Please design the cover for the motor end of a robot's waist joint. It keeps fingers and stray leads off the brake and the driver board.

Datum: the end shield's flat rear face, on the joint's axis.
- The housing round the shield is 91 mm across.
- The shield has two M2.5 threaded holes, 4 mm deep, on an 80 mm circle, opposite each other.
- Brake and board are 56 mm across. The board's tallest sockets reach 23.5 mm.
- Three leads of 4, 2.5 and 2.5 mm come in from one side, at 90 degrees to the line of the holes and within 4 mm of the radius there.
- A plate that can be unscrewed stands 29 mm from the datum, and other leads pass 52 mm from the axis.

With that plate off, the board must be serviceable without taking the joint out. No load but handling. Indoors, 50 a year.

With 50 a year and no load, a mould can't pay, so the cap is sintered from PA12, smoothed and painted. The process also gives lugs and wells without tools.

It is a cup of the housing's own 91 mm, 26.3 mm high, with 1.6 mm walls. Inside, the roof lies 24.7 mm from the shield, 1.2 mm above the sockets. A sintered height strays by about 0.3 mm, so in a cap 1 mm lower, with only 0.2 mm there, the roof could land on them before the rim meets the housing. Outside, nearly 3 mm remain to the plate. The crown's edge is rounded by 8 mm.

Two lugs, 4 mm thick, stand on the shield at its holes. Above each, a 5.4 mm well runs out through the crown, so once the plate is off, M2.5 screws and their driver go straight in and the cap comes off without disturbing the joint.

An 8 mm slot takes the leads. It is open at the rim and runs up the wall and across the roof to 23 mm from the axis, so the cap drops over leads that are already plugged in.

CAD program (CadQuery, mm):

```python
"""Waist joint cap. z = 0 is the front face of the joint's housing; the datum, the end shield's rear face, lies at z = 80.8, and the cap rises from it toward +z.
drum_r is 0 here; a radius would make the cap one smooth drum that sleeves the whole housing."""

import cadquery as cq

CLEAR = {2: 2.4, 2.5: 2.9, 3: 3.4, 4: 4.5, 5: 5.5, 6: 6.6}
HEADS = {2: (3.8, 2), 2.5: (4.5, 2.5), 3: (5.5, 3), 4: (7, 4), 5: (8.5, 5), 6: (10, 6)}

# Waist joint
od, slim, roller, m = 100, 91, (50, 80, 13), 4
bore, spline_w, cup = 85, 10, 21.8
stack, ends = 13, 5.5
brake_d, brake_h = 56, 14

# A joint module lies along z: the housing's front face is z = 0, the output is below it, the cap above.
z_back = roller[2] - 2  # the crossed roller bearing stands 2 proud, as the link's pilot
z_cup = z_back + 1.5
z_seat = z_cup + cup
z_plate = z_seat + spline_w
z_heads = z_plate + 2 + HEADS[m][1]
z_stack = z_heads + 1.5 + ends
z_shield = z_stack + stack + ends + 1
z_end = z_shield + 4
z_board = z_end + brake_h + 2.5
z_cap = z_board + 8.8
cap_r = bore / 2 - 2.5
CAP_T = 1.6

z_cap += 1  # a sintered height strays by about 0.3, and the roof must stay off the board's sockets
drum_r = 0

r, t = drum_r or slim / 2, CAP_T
height = z_cap - z_end
base = cq.Workplane("XY", origin=(0, 0, z_end))

cavity = base.circle(r - t).extrude(height - t).faces(">Z").edges().fillet(8 - t)
cap = base.circle(r).extrude(height).faces(">Z").edges().fillet(8).cut(cavity)
if drum_r:
    sleeve = cq.Workplane("XY", origin=(0, 0, 0.2)).circle(r).circle(od / 2 + 0.15).extrude(z_end - 0.2)
    cap = cap.union(sleeve)

# screw lugs
lug_in, lug_out = cap_r - 2.6, r - 1.2
lug_x = (lug_in + lug_out) / 2
lugs = base.pushPoints([(-lug_x, 0), (lug_x, 0)]).rect(lug_out - lug_in, 9).extrude(4)
cap = cap.union(lugs)

# a clearance hole through each lug, and room for the head above it
cap = (
    cap.copyWorkplane(cq.Workplane("XY", origin=(0, 0, z_cap)))
    .pushPoints([(-cap_r, 0), (cap_r, 0)])
    .cboreHole(CLEAR[2.5], 5.4, height - 4)
)

# cable way
way_y = brake_d / 2 - 5
cable_way = base.box(8, r + 1 - way_y, 7 if drum_r else height, centered=(True, False, False)).translate((0, way_y, 0))
cap = cap.cut(cable_way)

result = cap
```
